Suction in a small robot cleaner comes from one fan wheel, fixed directly on the motor's shaft. From the motor's face, the 2.3 mm knurled shaft ends at 11.5 mm. The chamber's floor is at 1.6 mm, two screw heads 8 mm from the axis stand up to 3.6 mm, and the chamber's wall comes no closer to the axis than 24 mm. A separate front ring is welded onto the blades at 12.8 mm; it has a 22.6 mm eye and a lip of 44.3 mm bore that fits over the blade tips for 0.8 mm.

The wheel turns clockwise seen from the inlet, at 12,950 rpm nominal and up to 14,700 rpm on a full battery. At nominal speed it should give at least 350 Pa. The air is filtered but may be damp. 100,000 are made a year, and balance matters because the motor's plain bushes carry the wheel.

Blade tips at 44.4 mm diameter run at π × 0.0444 × 12,950/60 = 30 m/s. Half of 1.2 × 30² is 540 Pa, which leaves a margin for losses over the 350 Pa asked; the real figure has to be measured.

ABS is strong enough: at 14,700 rpm the rim's stress is about 1,050 × 35² = 1.3 MPa. It also welds to a front ring of the same plastic.

Nine blades, 7 mm high and 1.2 mm thick, sweep back by 45° from root to tip. They stand on a 1.4 mm disc with 0.75° draft, so the mould opens straight along the axis. The gate is on the front of the hub, in the middle of its closed end, which fills the wheel evenly and helps balance.

The bore is 2.25 mm, a light press on the knurled shaft, with a lead-in. It is blind and 7.1 mm deep: the wheel is pushed on until the shaft meets the floor, and that sets its place in the chamber.

The part in CadQuery (millimetres):

```python
"""Impeller. It is pressed on until the shaft's end meets the floor of its bore.

The origin is on the back of the disc, 4.4 mm from the motor's face; z points toward the inlet.
"""

import math
import cadquery as cq

RIB_DRAFT = 0.75
PEG_PRESS = 0.05
LEAD_IN = 0.3
SCROLL_DEPTH = 15
IMPELLER_D, BLADES, BLADE_H, BLADE_T, IMPELLER_Z = 44.4, 9, 7, 1.2, -10.6
FAN_MOTOR = dict(d=27.7, length=32.6, pilot=10, shaft=2.3, out=11.5, screw=2.5, holes=16, seat=1.5)


def polar(r, angle, about=(0, 0)):
    return about[0] + r * math.cos(math.radians(angle)), about[1] + r * math.sin(math.radians(angle))


def spin(corners):
    """Revolves a half section with corners (r, z) about z."""
    return cq.Workplane("XZ").polyline(corners).close().revolve(360, (0, 0), (0, 1))


def bent_rib(a, b, c, width, z0, height, draft):
    """A round-ended rib along the arc through a, b and c (counterclockwise), narrowing upward by the draft."""
    arc = cq.Edge.makeThreePointArc(*[cq.Vector(x, y, z0) for x, y in (a, b, c)])
    centre, r = arc.arcCenter(), arc.radius()
    foot = width / 2
    top = foot - height * math.tan(math.radians(draft))

    # Upright section planes at the arc's ends, x away from its centre
    start, end = [
        cq.Workplane(cq.Plane(p, p - centre, (p - centre).cross(cq.Vector(0, 0, 1))))
        for p in (arc.startPoint(), arc.endPoint())
    ]
    rib = (
        start.polyline([(-foot, 0), (foot, 0), (top, height), (-top, height)]).close()
        .revolve(math.degrees(arc.Length() / r), (-r, 0), (-r, 1))
    )
    start_cap = (
        start.polyline([(0, 0), (-foot, 0), (-top, height), (0, height)]).close()
        .revolve(180, (0, 0), (0, 1))
    )
    end_cap = (
        end.polyline([(0, 0), (foot, 0), (top, height), (0, height)]).close()
        .revolve(180, (0, 0), (0, 1))
    )
    return rib.union(start_cap).union(end_cap)


def press_bore(d, depth):
    """A bore up from z = 0, with a lead-in."""
    return spin([(0, 0), (d / 2 + LEAD_IN, 0), (d / 2, 1.5 * LEAD_IN), (d / 2, depth), (0, depth)])


tip, disc, depth = IMPELLER_D / 2 - BLADE_T / 2, 1.4, FAN_MOTOR["out"] - SCROLL_DEPTH - IMPELLER_Z

# Disc and hub, with the hub's root and top rounded
impeller = (
    spin([(0, 0), (IMPELLER_D / 2 + 0.8, 0), (IMPELLER_D / 2 + 0.8, disc), (3.4, disc), (2.8, depth + 1.3), (0, depth + 1.3)])
    .edges(cq.selectors.RadiusNthSelector(1)).fillet(1.5)
    .edges(">Z").fillet(1)
)

blade = bent_rib(polar(11.5, 0), polar(16.5, 26), polar(tip, 45), BLADE_T, disc, BLADE_H, RIB_DRAFT)
for k in range(BLADES):
    impeller = impeller.union(blade.rotate((0, 0, 0), (0, 0, 1), 360 * k / BLADES))

result = impeller.cut(press_bore(FAN_MOTOR["shaft"] - PEG_PRESS, depth))
```
